- Purpose: close a drone's parachute launcher against rain, and fly off when it fires.
- Datum: the roof's surface, on the launcher's axis.
- The launcher is 67 mm across, ends 10.2 mm up and pushes with about 180 N.
- Round it stands a collar, 71 mm across and 11 mm high. Up to 2.5 mm it is necked to 69.4 mm, and a ramp at 35° to the axis leads back out to 71 mm. Within 15° of straight back there is no neck.
- A moulding mark, 10 mm wide and up to 0.8 mm high, may stand on the collar's rim at the back.
- A strap, 6 × 2 mm, crosses the collar 4 mm up, 23° to port of straight back.
- The cap stays on at 24 m/s and lets go below 120 N. It is put back by hand.
- 200 a year.

The cap must hold in the wind yet never hold back the parachute. Wind suction at 24 m/s is only about 1.5 N, so light snap catches are enough.

Four catches, each 15 mm wide and 1.1 mm thick, hang from the skirt between slots. Their barbs reach 0.6 mm under the collar's ramp. A rib, 1.6 mm wide and 0.8 mm proud, runs down the middle of each and makes it about 1.7 times as stiff. I estimate that they let go at about 90 N, half of the launcher's push; this is to be tested. If it takes 120 N or more, these four ribs must end above the slots, 10.5 mm up. They stand at 45° to the axes, clear of the whole part of the collar.

Elsewhere the skirt ends 4 mm over the roof. A notch 9 mm wide clears the strap. An inner ledge rests on the collar's rim and is recessed by 0.8 mm over the moulding mark.

PA12 is tough enough for springing catches. Powder printing makes the inward barbs without slides, and 200 a year don't call for a mould.

The part in CadQuery (millimetres):

```python
"""Parachute cap."""

from math import radians, tan
import cadquery as cq

SHELL_WALL = 1.3
CHUTE_D = 67
WEBBING_T, NOTCH_ANGLE, NOTCH_W, NOTCH_SILL, NOTCH_FLARE = 2, 67, 7, 4, 4  # for aramid webbing 6 x 2; the sill lies this far over the roof
COLLAR_D, COLLAR_RISE = 71, 11
NOSE_GATE_W = 10
GATE_RELIEF, GATE_MARGIN = 0.8, 1.5  # what lies against a gate is recessed for its vestige
CAP_D, CAP_H, CAP_RIBS, CAP_BEAD, CAP_CATCHES, CATCH_W = 75, 10, 8, 1.2, (45, 135, 225, 315), 15
CATCH_T, CATCH_BARB, CATCH_RAMP, GROOVE_H = 1.1, 0.8, 35, 2.5  # the ramp lets the cap go at about 90 N, half of the launcher's push
UP = (True, True, False)
SIDES = (-1, 1)


def bridle_notch(top, width=NOTCH_W):
    """Room for the strap, open at the skirt's lower edge, so that the cap lifts off over it. The origin is on the roof, in the launcher's axis."""
    flare = (top - NOTCH_SILL) * tan(radians(NOTCH_FLARE))
    inner, outer = CHUTE_D / 2 - 2, CAP_D / 2 + 1
    return (
        cq.Workplane("YZ", origin=(inner, 0, 0))
        .polyline([(-width / 2, NOTCH_SILL), (width / 2, NOTCH_SILL), (width / 2 + flare, top), (-width / 2 - flare, top)])
        .close()
        .extrude(outer - inner)
        .rotate((0, 0, 0), (0, 0, 1), NOTCH_ANGLE)
    )


CAP_LIFT = 4  # from the roof to the cap's skirt


def make_parachute_cap():
    """z = 0 is the roof."""
    r, barb, top = CAP_D / 2 - 0.3, COLLAR_D / 2 - CATCH_BARB + 0.2, CAP_LIFT + CAP_H
    bore, crest = r - CATCH_T, GROOVE_H + 0.2
    catches = [cq.Location((0, 0, 0), (0, 0, 1), angle - 90) * cq.Location((r, 0, 0)) for angle in CAP_CATCHES]

    cap = (
        cq.Workplane("XZ")
        .moveTo(r, CAP_LIFT + CAP_BEAD)
        .lineTo(r, top - 1.5)
        .tangentArcPoint((r - 1.5, top), relative=False)
        .polyline(
            [
                (0, top), (0, top - SHELL_WALL), (CHUTE_D / 2, top - SHELL_WALL), (CHUTE_D / 2, COLLAR_RISE), (bore, COLLAR_RISE),
                (bore, crest + (bore - barb) / tan(radians(CATCH_RAMP))), (barb, crest), (barb, crest - 0.6), (bore - 0.1, 0.5), (r, 0.5),
                (r, CAP_LIFT), (r + CAP_BEAD / 2, CAP_LIFT), (r + CAP_BEAD / 2, CAP_LIFT + CAP_BEAD),  # a bead along the skirt's edge
            ],
            includeCurrent=True,
        )
        .close()
        .revolve(360, (0, 0), (0, 1))
    )

    # the skirt is cut back, except for four catches
    skirt = cq.Workplane("XY").circle(CAP_D).extrude(CAP_LIFT)
    cap = cap.cut(skirt.cut(cq.Workplane("XY").pushPoints(catches).rect(10, CATCH_W).extrude(CAP_LIFT)))

    # slots let each catch spring
    slots = [catch * cq.Location((0, s * (CATCH_W + 3) / 2, 0)) for catch in catches for s in SIDES]
    cap = cap.cut(cq.Workplane("XY").pushPoints(slots).rect(10, 3).extrude(COLLAR_RISE - 0.5))

    cap = cap.union(
        cq.Workplane("XY", origin=(0, 0, top - 1.5))
        .polarArray(r / 2 + 3, 0, 360, CAP_RIBS)
        .box(r - 6, 1.6, 2.7, centered=UP)
    )
    cap = cap.union(
        cq.Workplane("XY", origin=(0, 0, CAP_LIFT))
        .polarArray(r, 0, 360, CAP_RIBS)
        .box(1.6, 1.6, CAP_H + 1.2, centered=UP)
    )
    cap = cap.union(cq.Workplane("XY", origin=(0, 0, top)).circle(16 / 2).extrude(1.2))

    # the ledge is relieved over the collar's gate
    ledge = cq.Workplane("XY", origin=(0, 0, COLLAR_RISE))
    relief = (
        ledge.center(0, r / 2)
        .rect(NOSE_GATE_W + 2 * GATE_MARGIN, r)
        .extrude(GATE_RELIEF)
        .intersect(cq.Workplane("XY", origin=(0, 0, COLLAR_RISE)).circle(bore).extrude(GATE_RELIEF))
    )
    return cap.cut(relief).cut(bridle_notch(NOTCH_SILL + WEBBING_T + 0.6, NOTCH_W + 2))


result = make_parachute_cap()
```
